A milling rotary table needs a spindle that centres its work table, carries a gear wheel and takes a Morse 2 centre. Heights are from the body's base.

- Body bore: 28 H7 from 16 to 46 mm. Below it a 47 mm well opens to the base for a nut and a 1 mm thrust washer. The bore's boss ends at 48 mm.
- Work table: 25 mm bore with a 1 mm chamfer at the seat, seat at 58 mm, top face at 85 mm, six M4 threads 10.5 mm deep, evenly spaced on a 37 mm circle.
- Gear wheel: 48 mm bore, centred by the spindle, its end level with the table's seat.
- Side load 750 N; pull toward the work 1,100 N.
- Nothing may distort the socket.
- Oil drips from the table at 17.5 mm radius, midway between two threads, and must reach a cup on top of the boss.
- Side play 0.02 to 0.05 mm.
- Yearly need: 1,500.

The socket and the journal both wear, so this is 42CrMo4, turned from bar, induction hardened there and ground. The thread and flange stay soft.

The journal is ground to 27.97 +0.01/0, which in a 28 H7 bore gives the play asked for. A 48.01 x 8 mm flange does two jobs: it centres the wheel and takes six M4 screws up into the table. The 24.99 nose only locates in the table's bore, so no press fit squeezes the taper there. The flange's 0.01 mm press in the wheel, whose hub is 66 mm across, closes the socket by about 0.0015 mm, too little to disturb a centre. The screw heads sink 4.5 mm into the flange, clear of the boss.

The nose ends at 84.5 mm, 0.5 below the table's top. The socket narrows from 17.78 to 14.9 mm over 58 mm, and the bore carries on through.

The tail is threaded M25 x 1.5, which still leaves 4.1 mm of wall under the thread; 1,100 N is little for that. Radii of 0.8 mm ease both flange corners, and a 3 mm hole lets the oil through the flange.

CAD program (build123d, mm):

```python
"""Spindle. Z runs up from its threaded end, which stands 4 mm above the body's base."""

from math import cos, radians, sin
from build123d import *

DEPTH = 54
OIL_RING_D = 108
OIL_HOLE = 3
SNUG = 0.01
SLOTS = 3
SLOT_START = 270
RECESS_DEPTH = 4
OILER_RADII = (17.5, 36, OIL_RING_D / 2)  # of the table's three oil holes; only the first lies over this flange
WHEEL_SCREWS = 6
WHEEL_PCD = 57
WHEEL_HOLE = 4.5
SPINDLE_Z = 4
SPINDLE_THREAD = 25
JOURNAL_D, JOURNAL_FROM, SEAT_D, SPINDLE_L, SPINDLE_R = 28, 15, 25, 80.5, 0.8
JOURNAL_PLAY = 0.03
REGISTER_D = 48
REGISTER_T = 8
REGISTER_PCD = 37
REGISTER_CBORE = 7.5
REGISTER_CBORE_DEPTH = 4.5
SEAT_FROM = DEPTH + RECESS_DEPTH - SPINDLE_Z
REGISTER_FROM = SEAT_FROM - REGISTER_T
MORSE_D, MORSE_TAPER, SPINDLE_BORE = 17.78, 0.04995, 14.9  # Morse 2 socket, DIN 228
MORSE_L = (MORSE_D - SPINDLE_BORE) / MORSE_TAPER


def polar(r, angle):
    return r * cos(radians(angle)), r * sin(radians(angle))


TABLE_OILERS = [polar(r, SLOT_START + (k + 0.5) * 360 / SLOTS) for k, r in enumerate(OILER_RADII)]
WHEEL_BOLTS, REGISTER_BOLTS = ([polar(pcd / 2, k * 360 / WHEEL_SCREWS) for k in range(WHEEL_SCREWS)] for pcd in (WHEEL_PCD, REGISTER_PCD))


def turned(outline):
    """A body of revolution about Z, from its half section as (diameter, z)."""
    with BuildPart() as part:
        with BuildSketch(Plane.XZ):
            with BuildLine():
                Polyline([(d / 2, z) for d, z in outline], close=True)
            make_face()
        revolve(axis=Axis.Z)
    return part.part


def spindle_outside(stock=0):
    """From the threaded end over the flange, and from there to the mouth of the socket."""
    journal, register, seat = JOURNAL_D - JOURNAL_PLAY + stock, REGISTER_D + SNUG + stock, SEAT_D - SNUG + stock
    tail = [(SPINDLE_THREAD - 3, 0), (SPINDLE_THREAD, 1.5), (SPINDLE_THREAD, JOURNAL_FROM), (journal - 1, JOURNAL_FROM), (journal, JOURNAL_FROM + 0.5), (journal, REGISTER_FROM),
            (register - 1, REGISTER_FROM), (register, REGISTER_FROM + 1)]
    return tail, [(register, SEAT_FROM + stock / 2), (seat, SEAT_FROM + stock / 2), (seat, SPINDLE_L - 0.5), (seat - 1, SPINDLE_L)]


tail, nose = spindle_outside()
with BuildPart() as spindle:
    add(turned([*tail, *nose, (MORSE_D, SPINDLE_L), (SPINDLE_BORE, SPINDLE_L - MORSE_L), (SPINDLE_BORE, 0.5), (SPINDLE_BORE + 1, 0)]))
    fillet(spindle.edges().filter_by_position(Axis.Z, REGISTER_FROM, SEAT_FROM).filter_by(GeomType.CIRCLE).sort_by(SortBy.RADIUS)[:2], SPINDLE_R)
    with Locations([Location((x, y, REGISTER_FROM), (180, 0, 0)) for x, y in REGISTER_BOLTS]):
        CounterBoreHole(WHEEL_HOLE / 2, REGISTER_CBORE / 2, REGISTER_CBORE_DEPTH, REGISTER_T)
    with Locations(TABLE_OILERS[0]):
        Hole(OIL_HOLE / 2)

result = spindle.part
```
